We need 6,000 decks a year, cheaply, for an outdoor racing quadcopter. Everything mounts on it. Datum: top face at the boards' centre, x left, y aft.

- Motors at (±48, −37.6) and (±45.5, 37.6): 14 mm feet, four M2 threads on a 9 mm circle, 45° off the line to the datum; keep a 4 mm circle open under each shaft. Lift 1.8 N each.
- Board columns at (±10, ±10), with M2 flat-head screws from below. Bare live pads hang 4 mm above.
- Two 2 mm side plates, inner faces at x = ±10. Their 3 mm tabs centre on y = −29.2 and 21.5, with hooks 2.5 mm forward, 3.1 mm down. The nose slides forward, then the tail swings in 3.5°.
- A 10 mm strap at y = 0 holds the battery underneath, against 3 mm rubber pads that keep it clear of the hooks.
- A post 1 mm above the deck at y = 23.4 clamps a 6 x 3.4 mm lead.

The hooks grip 3.1 mm down, so the sheet is 3 mm. Stock sheet can run 0.3 mm over, so I order it at 2.9 to 3.05 mm. I choose glass-epoxy laminate, FR4 without copper: still a cheap sheet, and an insulator under live pads. Lift on a 40 mm arm, 9.5 mm wide at its root, gives 1.8 x 40 / 14.3 = 5 MPa, against about 250 on the slant of the weave, where the arms lie. A crash load of 89 N on one motor would still break it, 76 times the weight of the 119 g craft. Phenolic laminate is cheaper, but at about 100 MPa it breaks at 36 N, 31 times that weight: too little for racing.

The arms taper toward 16.4 mm pads, which leave a rim round each foot. Column holes are countersunk so that no head meets the battery. The nose slots are 5.9 mm long, enough to drop the hook in and slide it, and 0.4 mm wider than the plate for the swing. The tail notches are open at the edge, so the tabs enter sideways. Round reliefs clear the corners where tabs seat.

A groove 6.4 mm wide and 2 mm deep leaves 3 mm under the post, which squeezes the lead by 0.4 mm. It is the only pocket cut from above.

The part in CadQuery (millimetres):

```python
"""Bottom plate. z = 0 is its underside; the datum, on the top face, is at z = 3."""

import math
import cadquery as cq

DIAGONAL = 120
FRONT_X, REAR_X = 48, 45.5
MOTOR_Y = math.sqrt(DIAGONAL**2 - (FRONT_X + REAR_X) ** 2) / 2
MOTORS = [(FRONT_X, -MOTOR_Y), (REAR_X, MOTOR_Y), (-REAR_X, MOTOR_Y), (-FRONT_X, -MOTOR_Y)]  # front left, rear left, rear right, front right
PLATE_T = 3
PAD_D = 16.4
ARM_ROOT_W, ARM_TIP_W = 10.4, 7.8
WAIST_W, NOSE_W, TAIL_W = 32.6, 29, 26
NOSE_Y, TAIL_Y = -34, 25.6
WAIST_R, PAD_BLEND_R, NOSE_BLEND_R, TAIL_BLEND_R, NOSE_R, TAIL_R = 6, 8, 4, 1.5, 4, 1.5
PORT_D, PORT_Y = 14, -19.5
M2_CLEAR = 2.2
FLAT_HEAD_D, SUNK, HOLE_CHAMFER = 4.5, 0.1, 0.3  # ISO 10642 M2, its head just inside the underside
MOTOR_PCD, CLIP_RELIEF_D = 9, 4  # foot of a size 11 motor, 4 x M2 on a 9 mm circle
STACK_PITCH = 20  # 20 x 20 M2 board pattern
STRAP_SLOT_X, STRAP_SLOT_L, STRAP_SLOT_W = 8.4, 12.4, 2.2
LEAD_WAY_Y, LEAD_WAY_W, LEAD_WAY_DEPTH = 17.5, 6.4, 2  # the rear post clamps the battery lead in this groove: 3.4 over its sleeve, squeezed by 12%
SIDE_T, CAGE_GAP = 2, 20
ARCH = [(-27.7, 0), (-26.6, 8), (-22.6, 20.3), (-14, 27), (-4, 28.2), (10, 24.7), (18.5, 18.3), (21.2, 10.5), (20.5, 3.5), (20, 0)]
WINDOW_R = 1.05
TENON_W = 3
HOOK_L = 2.5
LEAD_IN = 0.5
TENONS = [(ARCH[0][0] - TENON_W / 2, -1), (ARCH[-1][0] + TENON_W / 2, 1)]  # middle of each, and the side that its shoulder lies on
TENON_PLAY = 0.2
SLOT_PLAY = 0.4
RELIEF_R = 0.55  # corner relief for a 1 mm cutter
COLUMNS = [(math.copysign(STACK_PITCH / 2, x), math.copysign(STACK_PITCH / 2, y)) for x, y in MOTORS]


def polar(r, angle):
    return r * math.cos(math.radians(angle)), r * math.sin(math.radians(angle))


def bearing_of(point):
    return math.degrees(math.atan2(point[1], point[0]))


def near(a, b):
    return math.isclose(a, b, abs_tol=1e-3)


def corners(body, test):
    """Upright edges of the body whose (x, y) passes the test."""
    return body.edges("|Z").filter(lambda e: test(e.Center().x, e.Center().y))


def relief(corner, sx, sy):
    """Middle of the cutter relief in an inside corner that opens toward (sx, sy)."""
    return corner[0] + sx * RELIEF_R * 0.65, corner[1] + sy * RELIEF_R * 0.65


def motor_holes(motor):
    return [(motor[0] + dx, motor[1] + dy) for dx, dy in (polar(MOTOR_PCD / 2, bearing_of(motor) + 45 + 90 * k) for k in range(4))]


def is_neck(x, y):
    """True where an arm runs into its motor pad."""
    return any(math.dist((x, y), m) < PAD_D and math.hypot(x, y) < math.hypot(*m) - PAD_D / 3 for m in MOTORS)


plate = (
    cq.Workplane("XY")
    .rect(WAIST_W, STACK_PITCH + ARM_ROOT_W)
    .extrude(PLATE_T)
    .moveTo(0, NOSE_Y / 2)
    .rect(NOSE_W, -NOSE_Y)
    .extrude(PLATE_T)
    .moveTo(0, TAIL_Y / 2)
    .rect(TAIL_W, TAIL_Y)
    .extrude(PLATE_T)
)
for x, y in MOTORS:
    reach = math.hypot(x, y)
    # x runs from the motor to the middle of the plate
    arm = (
        cq.Workplane(cq.Plane(origin=(x, y, 0), xDir=(-x, -y, 0), normal=(0, 0, 1)))
        .circle(PAD_D / 2)
        .extrude(PLATE_T)
        .polyline([(0, -ARM_TIP_W / 2), (reach, -ARM_ROOT_W / 2), (reach, ARM_ROOT_W / 2), (0, ARM_TIP_W / 2)])
        .close()
        .extrude(PLATE_T)
    )
    plate = plate.union(arm)

plate = corners(plate, is_neck).fillet(PAD_BLEND_R)
plate = corners(plate, lambda x, y: near(abs(x), WAIST_W / 2)).fillet(WAIST_R)
for width, end, blend, corner in ((NOSE_W, NOSE_Y, NOSE_BLEND_R, NOSE_R), (TAIL_W, TAIL_Y, TAIL_BLEND_R, TAIL_R)):
    plate = corners(plate, lambda x, y: near(abs(x), width / 2) and 0 < y / end < 0.9).fillet(blend)
    plate = corners(plate, lambda x, y: near(abs(x), width / 2) and near(y, end)).fillet(corner)

plate = (
    plate.moveTo(0, PORT_Y)
    .circle(PORT_D / 2)
    .pushPoints([(STRAP_SLOT_X, 0), (-STRAP_SLOT_X, 0)])
    .slot2D(STRAP_SLOT_L, STRAP_SLOT_W, 90)
    .cutBlind(PLATE_T)
)

# The posts draw the side plates against the inner walls of slots and notches; the notches take a frontal blow.
(nose, _), (tail, _) = TENONS
wall, half = CAGE_GAP / 2, (TENON_W + TENON_PLAY) / 2
outer, back = wall + SIDE_T + SLOT_PLAY, nose + half + HOOK_L + TENON_PLAY
reliefs = [relief((x, y), sx, sy) for x, sx in ((wall, 1), (outer, -1)) for y, sy in ((nose - half, 1), (back, -1))]
reliefs += [relief((wall, tail - half), 1, 1), relief((wall, tail + half), 1, -1)]
slots = (
    cq.Workplane("XY")
    .moveTo(wall, nose - half)
    .rect(outer - wall, back - nose + half, centered=False)
    .moveTo(wall, tail - half)
    .rect(TAIL_W / 2 - wall + LEAD_IN, 2 * half, centered=False)
    .extrude(PLATE_T)
    .pushPoints(reliefs)
    .circle(RELIEF_R)
    .extrude(PLATE_T)
)
plate = plate.cut(slots).cut(slots.mirror("YZ"))

lead_way = (
    cq.Workplane("XY", origin=(0, TAIL_Y, PLATE_T))
    .rect(LEAD_WAY_W, 2 * (TAIL_Y - LEAD_WAY_Y))
    .extrude(-LEAD_WAY_DEPTH)
    .edges("|Z")
    .fillet(WINDOW_R)
)
plate = plate.cut(lead_way)

plate = plate.pushPoints(MOTORS).circle(CLIP_RELIEF_D / 2).cutBlind(PLATE_T)

# The screws enter from the underside, where y is reversed.
underside = cq.Workplane(cq.Plane(origin=(0, 0, 0), xDir=(1, 0, 0), normal=(0, 0, -1)))
result = (
    plate.copyWorkplane(underside)
    .pushPoints([(x, -y) for motor in MOTORS for x, y in motor_holes(motor)])
    .cskHole(M2_CLEAR, M2_CLEAR + 2 * HOLE_CHAMFER, 90)
    .pushPoints([(x, -y) for x, y in COLUMNS])
    .cskHole(M2_CLEAR, FLAT_HEAD_D + 2 * SUNK, 90)
)
```
